- Carries a fume hood's 230 V supply and control board on its roof, behind a plastic fascia. Touchable metal must be earthed.
- Datum: middle of the rear face at roof level; x right, f forward, z up, in mm.
- Roof: M4 threads at f 19, x 0 and ±360.
- Fascia: 800 wide. Its rear edge, as (f, z), runs (35, −30), (73, −30), (104, 178), (42, 188). Its 3 mm top lies on a slope that falls 7° forward from z 218 at f 0.
- Two M6 sash posts enter square to that slope at x ±300, f 129; one may take 38 N forward, 43 mm above it.
- Supply: four M3 screws, 105 × 77 apart, round x 200, z 58.
- Board: six supports, pitch 55 × 66, round x 336, z 160; underside at f 10.
- Right end: C14 inlet, cut-out 27.5 × 32, at f 40, z 55; RJ45 at f 18.6, z 160.
- Two harnesses and a hose leave rearward.
- 15 to 40 °C; 2,000 a year.

Sheet steel is easily earthed, and at 2,000 a year a bent part needs no tool of its own. The box is one piece of 1.5 mm galvanised steel, laser-cut, bent and powder-coated, with the coat masked at the earth stud.

Back wall, foot, top and two ends leave the front open, so supply and board go in from there before the fascia closes it. The foot is 29 mm deep and takes the three roof screws. The top falls 7° and lies under the fascia's 3 mm wall. The ends follow the fascia's edge with a 0.5 mm gap.

A thread cut in 1.5 mm sheet would give an M6 post only one and a half turns, so the top has 8.7 mm holes for pressed-in nuts. The 4.2 mm holes behind the board take pressed standoffs.

Twelve slots beside the supply let heat out; at 4 mm wide they keep fingers out. Three 12 mm holes take grommets, since a bare sheet edge would cut leads and hose, and slotted bridges hold cable ties. Each end also has a 29 × 11 mm window.

CAD program (FreeCAD, mm):

```python
"""Control box. The origin is the brief's datum; y points rearward, so y = -f."""

import math

import FreeCAD as App
import Part
from FreeCAD import Vector

SIDES = (-1, 1)
STEEL = 1.5
WALL = 3
INSIDE_R = WALL / 2  # in the fascia's corners
M3_HOLE = 3.4
M4_HOLE = 4.5
CLINCH = {4: (5.4, 7.9, 2), 6: (8.7, 11, 4)}  # self-clinching nuts: shank, body, height
GROMMET_HOLE = 12
ROOF_W = 800
CHIN_DROP = 30
BROW = (-147, 203)
TOP_SLOPE = 7
SEAM = [(-35, -CHIN_DROP), (-73, -CHIN_DROP), (-104, 178), (-42, 188), (-42, 222)]
SIDE_SLOT, SIDE_SLOT_AT = (29, 11), (-68, 146)
UNIT_FOOT, UNIT_SCREWS = 29, [(x, -19) for x in (-360, 0, 360)]
POST_X = 300
POST_Y = 18
SAMPLE_AT = (126, 86)
TOP = App.Placement(Vector(0, *BROW), App.Rotation(Vector(1, 0, 0), TOP_SLOPE))
BACK_WALL = App.Placement(Vector(0, -STEEL, 0), App.Rotation(Vector(1, 0, 0), 90))
SIDE_VIEW = App.Placement(Vector(0, 0, 0), App.Rotation(Vector(1, 1, 1), 120))  # x along y, y along z
BOARD_T = 1.6
BOARD_AT = (336, 160)
STANDOFF = 10
BOARD_HOLES = [(x, s * 33) for x in (-55, 0, 55) for s in SIDES]
JACK_WINDOW = (16, 18)
SUPPLY_AT, SUPPLY_HOLES = (200, 58), [(a * 52.5, b * 38.5) for a in SIDES for b in SIDES]
EARTH_AT, INLET_AT, INLET_CUT = (320, 25), (-40, 55), (27.5, 32)  # IEC 60320 C14, in the right end
WALL_GROMMETS, WALL_TIES = [(180, 140), (180, 185), (SAMPLE_AT[0], 140)], [(225, 140), (225, 185)]


def beside(points, t):
    """The polyline that runs t to the left of the given one."""
    points = [Vector(*p) for p in points]
    along = [(b - a).normalize() for a, b in zip(points, points[1:])]
    normals = [Vector(-d.y, d.x, 0) for d in along]
    return [p + (a + b) * (t / (1 + a.dot(b))) for p, a, b in zip(points, normals[:1] + normals, normals + normals[-1:])]


def rounded(points, radii):
    """The polygon's face, with a radius (or 0) for each corner."""
    edges, ends = [], []
    for before, p, after, r in zip(points[-1:] + points[:-1], points, points[1:] + points[:1], radii):
        u, v = (before - p).normalize(), (after - p).normalize()
        half = u.getAngle(v) / 2
        start, stop = p + u * (r / math.tan(half)), p + v * (r / math.tan(half))
        if r:
            middle = p + (u + v).normalize() * (r / math.sin(half) - r)
            edges.append(Part.Arc(start, middle, stop).toShape())
        ends.append((start, stop))
    for (_, a), (b, _) in zip(ends, ends[1:] + ends[:1]):
        edges.append(Part.LineSegment(a, b).toShape())
    return Part.Face(Part.Wire(Part.sortEdges(edges)[0]))


def folded(points, t=STEEL):
    """The section of bent sheet that lies to the left of the points."""
    points = [Vector(*p) for p in points]
    back = beside(points, t)
    radii = [2 * t if (b - a).cross(c - b).z > 0 else t for a, b, c in zip(points, points[1:], points[2:])]
    behind = [3 * t - r for r in reversed(radii)]
    return rounded(points + back[::-1], [0, *radii, 0, 0, *behind, 0])


def window(size, r, at):
    """A rectangle with rounded corners, centred on a point."""
    x, y = size[0] / 2, size[1] / 2
    corners = [Vector(at[0] + a * x, at[1] + b * y, 0) for a, b in ((-1, -1), (1, -1), (1, 1), (-1, 1))]
    return rounded(corners, [r] * 4)


def slot(length, width):
    """A slot along x, centred on the origin."""
    x, r = (length - width) / 2, width / 2
    return Part.Face(Part.Wire([
        Part.LineSegment(Vector(-x, -r, 0), Vector(x, -r, 0)).toShape(),
        Part.Arc(Vector(x, -r, 0), Vector(x + r, 0, 0), Vector(x, r, 0)).toShape(),
        Part.LineSegment(Vector(x, r, 0), Vector(-x, r, 0)).toShape(),
        Part.Arc(Vector(-x, r, 0), Vector(-x - r, 0, 0), Vector(-x, -r, 0)).toShape(),
    ]))


bend = 2 * STEEL
nose = TOP.multVec(Vector(0, POST_Y - 11, -WALL))
height = nose.z - nose.y * math.tan(math.radians(TOP_SLOPE))
thick = Vector(0, 0, STEEL)

corners = [(-bend, 1), (-bend, SEAM[-1][1]), (SEAM[-1][0] + 8, SEAM[-1][1]), (SEAM[-1][0] + 8, SEAM[-1][1] - 12), (SEAM[-1][0] + 0.5, SEAM[-1][1] - 12),
           *beside(SEAM, -0.5)[-2::-1], (SEAM[0][0], 1)]
corners = [Vector(*p) for p in corners]
end = Part.Face(Part.makePolygon(corners + corners[:1])).extrude(thick)
end = end.cut(window(SIDE_SLOT, 1, SIDE_SLOT_AT).extrude(thick))
end = end.transformed(SIDE_VIEW.toMatrix())

half_w = ROOF_W / 2 - 2 * bend - INSIDE_R
sheet = folded([(-UNIT_FOOT, 0), (0, 0), (0, height), (nose.y, nose.z)]).extrude(Vector(0, 0, 2 * half_w))
sheet = sheet.translated(Vector(0, 0, -half_w)).transformed(SIDE_VIEW.toMatrix())

# behind the fascia the top reaches the ends
top_w = ROOF_W - 2 * STEEL - 1
top = Part.makeBox(top_w, 36, STEEL, Vector(-top_w / 2, 125 - 36 / 2, -WALL - STEEL)).transformed(TOP.toMatrix())

back = folded([(ROOF_W / 2, -10), (ROOF_W / 2, 0), (-ROOF_W / 2, 0), (-ROOF_W / 2, -10)])
back = back.extrude(Vector(0, 0, height - 2 * (bend + 2))).translated(Vector(0, 0, bend + 2))

ends = [end.translated(Vector(x, 0, 0)) for x in (-ROOF_W / 2, ROOF_W / 2 - STEEL)]
box = sheet.fuse([top, back, *ends]).removeSplitter()

# right end
cuts = []
for face in (window(INLET_CUT, 1.5, INLET_AT), window(JACK_WINDOW, 1, (-STANDOFF - BOARD_T - 7, BOARD_AT[1]))):
    cuts.append(face.extrude(thick).transformed(SIDE_VIEW.toMatrix()).translated(Vector(ROOF_W / 2 - STEEL, 0, 0)))

# back wall
wall_cuts = []
for at, holes, d in ((BOARD_AT, BOARD_HOLES, 4.2), (SUPPLY_AT, SUPPLY_HOLES, M3_HOLE), (EARTH_AT, [(0, 0)], 4), ((0, 0), WALL_GROMMETS, GROMMET_HOLE)):
    for x, y in holes:
        wall_cuts.append(Part.makeCylinder(d / 2, STEEL, Vector(at[0] + x, at[1] + y, -STEEL)))
# two slots, and between them a bridge along x for a cable tie
tie_slot = slot(8, 3).extrude(thick)
for x, y in WALL_TIES:
    for s in SIDES:
        wall_cuts.append(tie_slot.translated(Vector(x, y + s * 4, -STEEL)))
# vents
vent = slot(60, 4).extrude(thick).rotated(Vector(0, 0, 0), Vector(0, 0, 1), 90)
for i in range(12):
    wall_cuts.append(vent.translated(Vector((i - 5.5) * 12, SUPPLY_AT[1], -STEEL)))
cuts += [c.transformed(BACK_WALL.toMatrix()) for c in wall_cuts]

for x, y in UNIT_SCREWS:
    cuts.append(Part.makeCylinder(M4_HOLE / 2, bend, Vector(x, y, -bend / 2)))
for s in SIDES:
    cuts.append(Part.makeCylinder(CLINCH[6][0] / 2, 10, Vector(s * POST_X, POST_Y, -10)).transformed(TOP.toMatrix()))

result = box.cut(cuts)
Part.show(result)
```
